This part carries the swivel housing of a pallet truck's steering handle out in front of the frame. Take the swivel axis as x = 0, forward positive: it rests on and is welded to a cross bar that runs from x = −164 to −60. The housing has a 58 mm barrel that hangs through the part, and an 84 mm flange on top, held by four M5 screws on a 71 mm circle at 45° to x. A plastic cover slides on from the front with a slot cut 1 mm clear of the part; the slot starts at x = −208 and must be filled. Someone leaning on the lowered handle presses 700 N down at x = 457. It works indoors, and 200 are needed a year.

From the rear screws back, at x = −25, the plate carries the whole moment without help from the housing's flange. There the moment is 700 N × 482 mm = 337 Nm, and barrel hole and threads leave 44 mm of an 84 mm width. A 20 mm plate has 44 × 20² / 6 = 2,940 mm³ and sees 115 MPa. At 12 mm it would be 319 MPa, close to the yield of S355.

So it is 20 mm S355, laser-cut flat and welded to the bar. The width and the rounded front end follow the housing's flange. The plate runs back to x = −208 only to fill the cover's slot.

The barrel hole is 58.4 mm, an easy fit, since the screws and not the hole carry the load. The four M5 threads go straight into the plate, so no nuts are needed underneath. The visible edges are tumbled.

CAD program (CadQuery, mm):

```python
"""Tiller bridge."""

import cadquery as cq

COVER_X0 = 168
TILLER_X = 376
BRIDGE_W = 84
BRIDGE_T = 20
SOCKET_D = 58
SOCKET_PCD = 71

w = BRIDGE_W / 2
bridge = (
    cq.Workplane("XY")
    .moveTo(COVER_X0 - TILLER_X, -w)
    .lineTo(0, -w)
    .threePointArc((w, 0), (0, w))
    .lineTo(COVER_X0 - TILLER_X, w)
    .close()
    .extrude(BRIDGE_T)
    .faces(">Z")
    .workplane(origin=(0, 0, 0))
    .hole(SOCKET_D + 0.4)
    .faces(">Z")
    .workplane(origin=(0, 0, 0))
    .polarArray(SOCKET_PCD / 2, 45, 360, 4)
    .hole(5)
)

result = bridge
```
